Two people carry a 47 kg box, one at each side, with both hands hooked under a grip. We need that grip: 120 a year.

It sits on a flat, upright sheet-steel wall 1.5 mm thick. The wall has four M4 nuts in a level row at 75 mm pitch; take that row as the datum. The wall is free for 90 mm above it and 50 mm below, and for 150 mm to each side of the row's middle. The bay leaves 60 mm beside the wall.

Each grip must hold 930 N upward, even if the fingers pull only at its outer edge. Screw heads must not touch the fingers, and a key must reach them from outside. Hands should not slide off when the box tilts. Clean room, wiped with alcohol.

The grip has the same section all along, so it is sawn from an extruded 6063-T6 profile, drilled, countersunk, chamfered at both ends and anodised. At 260 mm it takes two hands side by side.

The section is a 4 mm wall plate with an 8 mm ledge that reaches 32 mm out. The ledge slopes down 17° outward, so the load draws the fingers towards the wall.

The screws sit below the ledge, where lifting tries to pull the plate off. The plate runs 35 mm above them to push against the wall. At the outer edge 930 N gives 29.8 Nm; over the 34 mm to the plate's upper edge that is 875 N, or 219 N a screw. The plate just under the ledge sees about 19 MPa.

Countersunk heads lie flush under the fingers. The ledge's lowest point is 7.8 mm above the screw axes, so a key goes straight in. The profile's outer corners are rounded to 1 mm. Sawing leaves the ends sharp, right beside the hands, so their edges are chamfered by 0.5 mm all round before anodising.

The part in CadQuery (millimetres):

```python
"""Lifting grip. x runs along the wall, y up and z out from it.
The origin is at mid-length, where the ledge's upper face would meet the wall: 25 mm above the screw row."""

from math import cos, radians, sin, tan
import cadquery as cq

GRIP_REACH = 32
GRIP_T = 8
GRIP_SLOPE = 17
GRIP_EDGE = 1
GRIP_L, GRIP_PLATE, GRIP_ABOVE, GRIP_BELOW, GRIP_ROOT = 260, 4, 10, 33, 2
GRIP_SCREWS = [(75 * (i - 1.5), -25) for i in range(4)]
GRIP_HOLE = 4.5
GRIP_SINK = 9
GRIP_BREAK = 0.5  # chamfer round both sawn ends, beside the hands


def grip_section():
    """The grip's corners (up, out, radius): a ledge that slopes down, so that fingers don't slip off it, on a wall plate."""
    slope = radians(GRIP_SLOPE)
    root, tip = -GRIP_PLATE * tan(slope), -GRIP_REACH * tan(slope)
    return [(GRIP_ABOVE, 0, GRIP_EDGE), (GRIP_ABOVE, GRIP_PLATE, GRIP_EDGE), (root, GRIP_PLATE, GRIP_ROOT), (tip, GRIP_REACH, GRIP_EDGE),
            (tip - GRIP_T * cos(slope), GRIP_REACH - GRIP_T * sin(slope), GRIP_EDGE), (root - GRIP_T / cos(slope), GRIP_PLATE, GRIP_ROOT),
            (-GRIP_BELOW, GRIP_PLATE, GRIP_EDGE), (-GRIP_BELOW, 0, GRIP_EDGE)]


grip = (
    cq.Workplane("YZ", origin=(-GRIP_L / 2, 0, 0))
    .polyline([corner[:2] for corner in grip_section()])
    .close()
    .extrude(GRIP_L)
)
for up, out, radius in grip_section():
    grip = grip.edges(cq.selectors.NearestToPointSelector((0, up, out))).fillet(radius)
grip = grip.faces("|X").edges().chamfer(GRIP_BREAK)

result = (
    grip.copyWorkplane(cq.Workplane("XY", origin=(0, 0, GRIP_PLATE)))
    .pushPoints(GRIP_SCREWS)
    .cskHole(GRIP_HOLE, GRIP_SINK, 90)
)
```
